This is the top spacer under a sewer crawler's folding launcher. A push rod runs through it. Datum: its underside; x from the middle, y rearward from the front axle, in mm.
- The plate below and the adapter above, at z 50, run from y -24 to 112, 84 wide in front and 94 behind.
- Four M6 screws pass through at x ±24, y -4 and 100. 6 mm dowels at (-22, 14) and (22, 64) locate both faces.
- The adapter's tabs reach 6 down and 5 in on both sides, y 0 to 16.
- The 10 mm rod runs along y at z 28. When the launcher folds up, it sags by up to 15.
- An 8 mm latch pin enters the side x -42 by 4.5, at (y 17.1, z 37.6) or, folded, at (-16.1, 8.2). Folded, it bears 300 N, rearward.
- Wet, gritty. 60 a year.

The rod needs a way deep enough for its sag. I mill a channel 18 mm wide from the top, with its floor at z 6. That lies 22 mm under the rod's axis, so a rod of 5 mm radius can sag 17 mm. The channel widens to 26 mm at both ends, and its rear end falls away at 12 degrees, so that the rod meets no square edge. The fall takes the channel's full width, 26 mm at the end: if it stayed 18 mm wide, it would leave a ledge up to 4 mm wide and 3.8 mm high on each side, on whose square edge a rod pulled aside could rub. At least 10 mm of wall stay between channel and screw holes.

The latch holes are 8.2 mm wide and 6 mm deep. 300 N on 8 x 4.5 mm is 8.3 MPa, which aluminium bears easily. The folded hole lies close to the front edge, but the pin pushes rearward, into full metal.

Rod and pin both rub, in grit, so the plate is anodised. Recesses take the adapter's tabs with 0.2 mm to spare. Shallow seams are engraved along the sides.

The model, in FreeCAD:

```python
"""Guide plate. The top plate. In its channel the push rod runs straight, or sags when the launcher folds; two holes in its side take the fold latch."""

import math
import FreeCAD as App
import Part
from FreeCAD import Vector

X, Y, Z = Vector(1, 0, 0), Vector(0, 1, 0), Vector(0, 0, 1)  # left, backward, up
SEAT = 0.02
TYRE_D = 260
BODY_HALF = 45
BODY_TOP = 42
PLATE_H = 25
PLATE_COUNT = 2
GUIDE_H = 50
RISER_HALF, RISER_FRONT, RISER_WAIST, RISER_REAR = 42, -24, 58, 112
RISER_TOP, RISER_SIDE = BODY_TOP + PLATE_COUNT * PLATE_H + GUIDE_H, BODY_HALF + 2
TAB_Y = (0, 16)
TAB_T = 5
TAB_H = 6
SEAM_HEIGHTS, SEAM_W, SEAM_DEPTH, SEAM_DIP = (17, 35), 1, 0.3, 4
RISER_DOWELS, RISER_RIBS, CHANNEL_HALF, CHANNEL_FLOOR, CHANNEL_RAMP = [(-22, 14), (22, 64)], (-4, 100), 9, 6, 12
DRUM_Z = 250
FOLD_Y = -35
FOLD_Z = 35
FOLD_ANGLE = 45
LATCH_STROKE = 5
LATCH_R = 58
LATCH_ANGLE = 64
LATCH_HOLES = [(FOLD_Y + LATCH_R * math.sin(math.radians(angle)), FOLD_Z - LATCH_R * math.cos(math.radians(angle))) for angle in (LATCH_ANGLE, LATCH_ANGLE - FOLD_ANGLE)]  # straight, folded
CLEARANCE = {1.6: 1.8, 2: 2.4, 2.5: 2.9, 3: 3.4, 4: 4.5, 5: 5.5, 6: 6.6, 8: 9}
RISER_SCREW_M = 6
RISER_SCREWS = [(s * 24, y) for s in (1, -1) for y in RISER_RIBS]


def outline(points):
    """A closed polygon; a third number rounds that corner."""
    corners = [Vector(p[0], p[1], 0) for p in points]
    arcs, ends = [], []
    for i, p in enumerate(points):
        corner = corners[i]
        if len(p) < 3:
            arcs.append(None)
            ends.append((corner, corner))
            continue
        r = p[2]
        back = (corners[i - 1] - corner).normalize()
        ahead = (corners[(i + 1) % len(corners)] - corner).normalize()
        half = back.getAngle(ahead) / 2
        inward = (back + ahead).normalize()
        start = corner + back * (r / math.tan(half))
        end = corner + ahead * (r / math.tan(half))
        middle = corner + inward * (r / math.sin(half) - r)
        arcs.append(Part.Arc(start, middle, end).toShape())
        ends.append((start, end))
    edges = []
    for i, arc in enumerate(arcs):
        if arc:
            edges.append(arc)
        edges.append(Part.LineSegment(ends[i][1], ends[(i + 1) % len(ends)][0]).toShape())
    return Part.Face(Part.Wire(edges))


def both_sides(points):
    """A half outline and its mirror image."""
    return points + [(-p[0], *p[1:]) for p in reversed(points)]


def prism(points, start, end):
    return outline(points).translated(Z * start).extrude(Z * (end - start))


def slot(a, b, x):
    """A seam's groove between two points (y, z), from x towards +x."""
    a, b = Vector(x, *a), Vector(x, *b)
    along = (b - a).normalize() * (SEAM_W / 2)
    side = X.cross(along)
    wire = Part.Wire([
        Part.LineSegment(a - side, b - side).toShape(),
        Part.Arc(b - side, b + along, b + side).toShape(),
        Part.LineSegment(b + side, a + side).toShape(),
        Part.Arc(a + side, a - along, a - side).toShape(),
    ])
    return Part.Face(wire).extrude(X * SEAM_DEPTH)


def drilled(seat, way, d, depth):
    """A blind hole with the drill's end; way points out of the hole."""
    into = way * -1
    hole = Part.makeCylinder(d / 2, depth, seat, into)
    return hole.fuse(Part.makeCone(d / 2, 0, 0.3 * d, seat + into * depth, into))


def reamed(seat, way, d, depth):
    """Blind dowel hole, with the pilot drill's end under it."""
    return drilled(seat, way, d - 0.2, depth + 1).fuse(Part.makeCylinder((d - SEAT) / 2, depth, seat, way * -1))


AXIS_HEIGHT = DRUM_Z - TYRE_D / 2 - RISER_TOP  # of the push rod, from the adapter's underside


def seam_lines():
    """The seams on either side of the guide plate, which dip as at the adapter's tab: the side's x, and the line's corners."""
    return [line for z in SEAM_HEIGHTS for line in (
        (RISER_HALF, [(RISER_FRONT, z), (TAB_Y[0], z), (TAB_Y[0], z - SEAM_DIP), (TAB_Y[1], z - SEAM_DIP), (TAB_Y[1], z), (RISER_WAIST - 3, z)]),
        (RISER_SIDE, [(RISER_WAIST + 8, z), (RISER_REAR - 8, z)]))]


plate = prism(both_sides([(RISER_HALF, RISER_FRONT, 4), (RISER_HALF, RISER_WAIST, 8.5), (RISER_SIDE, RISER_WAIST + 10, 14), (RISER_SIDE, RISER_REAR, 14)]), 0, GUIDE_H)
for x, y in RISER_SCREWS:
    plate = plate.cut(Part.makeCylinder(CLEARANCE[RISER_SCREW_M] / 2, GUIDE_H, Vector(x, y, 0)))
for x, y in RISER_DOWELS:
    plate = plate.cut(drilled(Vector(x, y, 0), Z * -1, 6.1, 7))
    plate = plate.cut(reamed(Vector(x, y, GUIDE_H), Z, 6, 6))
for y, z in LATCH_HOLES:
    plate = plate.cut(drilled(Vector(-RISER_HALF, y, GUIDE_H + AXIS_HEIGHT + z), X * -1, 8.2, LATCH_STROKE + 1))

channel = prism(both_sides([(13, RISER_FRONT - 3), (13, RISER_FRONT), (CHANNEL_HALF, RISER_FRONT + 14, 30), (CHANNEL_HALF, RISER_REAR - 14, 30), (13, RISER_REAR)]), 1, GUIDE_H)
plate = plate.cut(channel)  # too deep, until the floor is filled in
floor = [(RISER_FRONT, 0), (RISER_FRONT, CHANNEL_FLOOR), (RISER_REAR - 18, CHANNEL_FLOOR), (RISER_REAR, CHANNEL_FLOOR - 18 * math.tan(math.radians(CHANNEL_RAMP))), (RISER_REAR, 0)]
floor = Part.Face(Part.makePolygon([Vector(-14, y, z) for y, z in floor + floor[:1]])).extrude(X * 28)  # it falls away over the channel's full width
plate = plate.fuse(floor).removeSplitter()

for s in (1, -1):
    x0, x1 = s * (RISER_HALF - TAB_T - 0.2), s * RISER_SIDE
    y0, y1 = TAB_Y[0] - 0.2, TAB_Y[1] + 0.2
    plate = plate.cut(prism([(x0, y0, 2.2), (x1, y0, 2.2), (x1, y1, 2.2), (x0, y1, 2.2)], GUIDE_H - TAB_H - 0.2, GUIDE_H))
    for x, corners in seam_lines():  # engraved on one plate, which the channel would part if it were three
        for a, b in zip(corners, corners[1:]):
            plate = plate.cut(slot(a, b, min(s * x, s * (x - SEAM_DEPTH))))

result = plate.removeSplitter()
Part.show(result)
```
